A hoist's overspeed catch must slip at 160 N m, so that a caught fall slides to rest. Your part is the pressure member of that clutch.

Measure from the chassis plate's inner face, toward the drum. A lining, 76 × 62.3 × 1.5 mm, is bonded to the plate. Next comes the steel ratchet ring's web, 3 thick with a 62.3 bore, then a second lining of the same size, which your part carries. The ring must be centred, and turns on your part when it slips.

A fixed 43.92 spigot stands 5 mm out of the plate on the axis. Six M5 shoulder screws on a 54 circle come through the plate; their shoulders end at 0.5 mm and their threads at 10. Springs under their heads pull with 5.5 kN in all.

The ring's cup is 77 inside. Drum parts turn from 11.5 mm on, and the drum's 30 mm hub turns through the middle. One per lift, 60 a year, running dry.

The part has to press, centre and resist turning in 11 mm of depth. It is turned from 6061-T6 as a neck with a flange.

The 62 mm neck centres the ring with 0.3 mm of play. The 76 mm flange, 4 mm thick, backs the whole second lining: 5.5 kN on 1,490 mm² is 3.7 MPa. The neck stops 0.5 mm short of the chassis plate. If it touched, the springs would clamp metal and the linings would carry nothing.

The 44 mm bore slides on the spigot. Neck, lining seat and bore are turned in one chucking, so the ring runs true.

Six M5 threads go right through, 9.5 mm long. The screws also keep the hub from turning, at about 0.5 kN sideways each.

Soft aluminium would gall under a slipping steel ring, so the hub is hard anodised 25 µm thick, with a dry MoS2 film on the neck.

The part in FreeCAD (millimetres):

```python
"""Clutch hub. Sprung screws draw it along the fixed spigot toward the chassis plate, and keep it from turning. The ratchet ring turns on its hard-anodised neck, on a dry film of MoS2."""

import math
import FreeCAD as App
import Part
from FreeCAD import Vector

RATCHET_WEB = 3
LINING_D = 76
LINING_T = 1.5
CLUTCH_HUB_D = 62
CLUTCH_FLANGE_T = 4
CLUTCH_GAP = 0.5
CATCH_PCD = 54
CATCH_COUNT = 6
FAR_PILOT = 44


def sin(degrees):
    return math.sin(math.radians(degrees))


def cos(degrees):
    return math.cos(math.radians(degrees))


def polar(radius, angle):
    return radius * cos(angle), radius * sin(angle)


def circle_of(diameter, count):
    """The places on a bolt circle."""
    return [polar(diameter / 2, 360 * k / count) for k in range(count)]


def turned(profile):
    """A solid of revolution about z through the corners (diameter, z)."""
    points = [Vector(d / 2, 0, z) for d, z in profile]
    face = Part.Face(Part.makePolygon(points + points[:1]))
    return face.revolve(Vector(0, 0, 0), Vector(0, 0, 1), 360)


CATCH_SCREWS = circle_of(CATCH_PCD, CATCH_COUNT)
WEB_TO = LINING_T + RATCHET_WEB
CLUTCH_FLANGE = WEB_TO + LINING_T
CLUTCH_TOP = CLUTCH_FLANGE + CLUTCH_FLANGE_T
CLUTCH_PROFILE = [
    (FAR_PILOT, CLUTCH_GAP + 0.5),
    (FAR_PILOT + 2 * 0.5, CLUTCH_GAP),
    (CLUTCH_HUB_D - 2 * 0.3, CLUTCH_GAP),
    (CLUTCH_HUB_D, CLUTCH_GAP + 0.3),
    (CLUTCH_HUB_D, CLUTCH_FLANGE),
    (LINING_D, CLUTCH_FLANGE),
    (LINING_D, CLUTCH_TOP - 0.5),
    (LINING_D - 2 * 0.5, CLUTCH_TOP),
    (FAR_PILOT, CLUTCH_TOP),
]
CLUTCH_HOLES = [Part.makeCylinder(5 / 2, CLUTCH_TOP + 1, Vector(x, y, CLUTCH_GAP)) for x, y in CATCH_SCREWS]

hub = turned(CLUTCH_PROFILE)
hub = hub.cut(CLUTCH_HOLES)

result = hub
Part.show(result)
```
